In a cell sorter, a bracket sticks out from a 2 mm upright steel wall and carries one end of the optical plate; this part, one per instrument and 200 a year, keeps the wall from bending there. From the front left corner on the bench, the wall's front is at y = 330 and the bracket's right side at x = 972, z 370–400. At worst the plate's whole 88 N, an estimate, acts 207 mm in front of the wall. A post at x 968–996 reaches up to z = 338 below, a cover lies at z = 640 above, and at z = 600 a 4 mm hose crosses from right to left with its axis 36 mm in front of the wall.

A thin wall resists a moment poorly, but a plate set on edge against it resists well. The moment is 88 x 207 = 18,200 N mm. I cut the rib from 2 mm DC01 by laser, flat and without bends, and weld it to the wall and to the bracket's side.

It is 50 mm deep beside the bracket, where the moment enters, and narrows to 15 mm at the top. If the whole moment faded evenly up to the top, the worst section would be where the rib is 30 mm deep: 7,800 / (2 x 30² / 6) = 26 MPa, which is low for steel.

The taper also makes way for the hose. At z = 600 the rib is 20 mm deep, 14 mm short of it; at the full 50 mm it would block it.

The rib runs from z = 342 to 634, so it clears the post by 4 mm and the cover by 6 mm. The three corners away from the wall are rounded to 5 mm.

CAD program (build123d, mm):

```python
"""Wall rib."""

from build123d import *

WET_TOP = 642
T = 2
SHELF_Z = 400
WET_Y = 330
STREAM_X = 856
ISOLATORS = [(-610, 0), (-316, -25), (94, -42), (94, 50)]
HOOD_Z = 338


def outline(*corners):
    """A face from corners (u, v) or (u, v, radius)."""
    with BuildSketch() as sketch:
        Polygon(*[c[:2] for c in corners], align=None)
        for u, v, r in (c for c in corners if len(c) == 3):
            fillet(sketch.vertices().sort_by_distance((u, v, 0))[0], r)
    return sketch.face()


def prism(plane, face, length, mode=Mode.ADD):
    extrude(plane * face, length, dir=plane.z_dir, mode=mode)


def wall_x(x):
    return Plane.YZ.offset(x)


with BuildPart() as rib:
    prism(wall_x(STREAM_X + ISOLATORS[-1][0] + 22), outline((WET_Y, HOOD_Z + 4), (WET_Y, WET_TOP - 8), (WET_Y - 15, WET_TOP - 8, 5), (WET_Y - 50, SHELF_Z, 5), (WET_Y - 50, HOOD_Z + 4, 5)), T)

result = rib.part
```
